A drone's video module turns 1.8 W into heat inside a closed plastic belly, in air of up to 40 °C, and must stay within 45 K of that air even when none moves. The heat comes out at a flat 16 x 16 mm metal can facing down; the module's other faces shed heat from about 1,000 mm². From the middle of the can's face there are 4.6 mm down to the belly's floor, which is slotted for air, 35.5 mm forward, 21.5 mm aft, and 7.4 mm to each side between screw posts. The volume is 40,000 a year.

Still air takes about 11 W/m²K from a warm surface, radiation included. For 1.8 W at 40 K that means some 4,000 mm², so the sink must add about 3,000 to the module's own 1,000.

The room is long and low, which suits a straight fin profile: extruded aluminium, sawn to 55 mm. The section is 14.4 mm wide and 3.8 mm high, with a 1 mm base and five fins 1 mm thick. Its outline is 59 mm, so 55 mm of length gives 3,230 mm², or about 3,000 without the patch on the can. The gaps of 2.35 mm face the slots in the floor, and 0.8 mm stays free under the fins.

Not all of that area counts, though. In gaps this narrow still air hardly stirs, and the fins radiate mostly at each other, so the sink sheds heat about as if the gaps were filled: from some 1,900 mm² without the patch. With the module's 1,000 that makes 2,900 mm², and 1.8 W warm it by about 56 K. The sink misses the 45 K by about 11 K, and no other shape in this room would meet it: even a block that filled the whole room would reach 53 K. So the brief can't be met as it stands, and the lead engineer has to choose before the sink is ordered. Either the module is set to draw no more than 1.4 W while the rotors stand, which gives 44 K and adds no part, or it keeps its 1.8 W there and the sink is given room for some 750 mm² more of open metal outside this one.

The top is flat, so it can be bonded straight to the can with thermal adhesive. Black anodising helps it radiate. A saw cut is the only shaping after extrusion, which keeps it cheap.

CAD program (CadQuery, mm):

```python
"""Heat sink. The origin is the middle of its flat top, which sits 7.5 mm forward of the middle of the can's face; x runs along the drone, and the fins point down."""

import cadquery as cq

SINK_FINS = 5
SINK_W = 14.4
SINK_H = 3.8
SINK_L = 55


def sink_section():
    """Base 1 thick under z = 0, with fins of 1 hanging from it."""
    pitch, corners = (SINK_W - 1) / (SINK_FINS - 1), []
    for k in range(SINK_FINS):
        x = k * pitch - SINK_W / 2
        corners += [(x, -1)] * (k > 0) + [(x, -SINK_H), (x + 1, -SINK_H)] + [(x + 1, -1)] * (k < SINK_FINS - 1)
    return corners + [(SINK_W / 2, 0), (-SINK_W / 2, 0)]


length = SINK_L

result = cq.Workplane("YZ").polyline(sink_section()).close().extrude(length / 2, both=True)
```
